Each suspension spring of a small driverless truck stands between an aluminium swing arm and an aluminium plate above it. Both ends need a seat that centres the spring and protects the aluminium.

Interfaces, from the spring's axis:
- Coil spring of 7 mm wire, 46 mm outside and 32 mm inside, with closed ends.
- A reamed 12 mm hole in the arm and in the plate. The plate is 8 mm thick, and nothing may stand out of its far side.
- Arm and plate are 110 mm apart, and the spring needs 104 mm between its ends.

Load: 1.6 kN at most, while the arm tilts by 2.3 degrees each way. The seats must stay in place when the spring is taken out. Four a robot makes 1,200 a year.

Wire ends that shift under 1.6 kN would wear into bare aluminium, so the seat is steel: C45, turned from drawn bar in two set-ups and blackened.

The 6 mm left over between the two faces gives each seat a 3 mm flange. At 45 mm across it lies under nearly the whole coil, and it spreads the load to about 1 MPa on the aluminium.

A 31 mm spigot, 8 mm tall, stands inside the 32 mm coil. The half millimetre all round lets the spring drop on easily and tilt with the arm, yet keeps it centred.

On the other side a 12.04 mm boss presses into the 12 mm hole, so the seat stays put without a screw. The boss is 7 mm long and ends 1 mm short of the plate's far side. The same piece fits above and below.

CAD program (build123d, mm):

```python
"""Spring seat."""

from build123d import *

LEAD_IN = 0.5
SEAT_D, SEAT_T, SEAT_SPIGOT, SEAT_BOSS, SEAT_GRIP = 45, 3, (31, 11), (12, 7), 0.04


def flank(start, steps, side, edge=LEAD_IN):
    """The (r, z) of a turned piece's outside (side 1) or bore (side -1) from steps of (diameter, up to z), with its edges broken."""
    points = []
    for k, (d, end) in enumerate(steps):
        r, begin = d / 2, steps[k - 1][1] if k else start
        for z, way, other in ((begin, 1, steps[k - 1][0] if k else None), (end, -1, steps[k + 1][0] if k + 1 < len(steps) else None)):
            broken = d and edge and (other is None or side * (d - other) > 2 * edge)
            points += [(r - side * edge, z), (r, z + way * edge)][::way] if broken else [(r, z)]
    return points


def turned(start, outside, inside=None, edge=LEAD_IN):
    with BuildSketch(Plane.XZ) as section:
        Polygon(*flank(start, outside, 1, edge), *flank(start, inside or [(0, outside[-1][1])], -1, edge)[::-1], align=None)
    revolve(section.sketch, Axis.Z)


SPRING_SEAT = -SEAT_BOSS[1], [(SEAT_BOSS[0] + SEAT_GRIP, 0), (SEAT_D, SEAT_T), SEAT_SPIGOT]


def plain(*profile, edge=LEAD_IN):
    with BuildPart() as part:
        turned(*profile, edge=edge)
    return part.part


result = plain(*SPRING_SEAT)
```
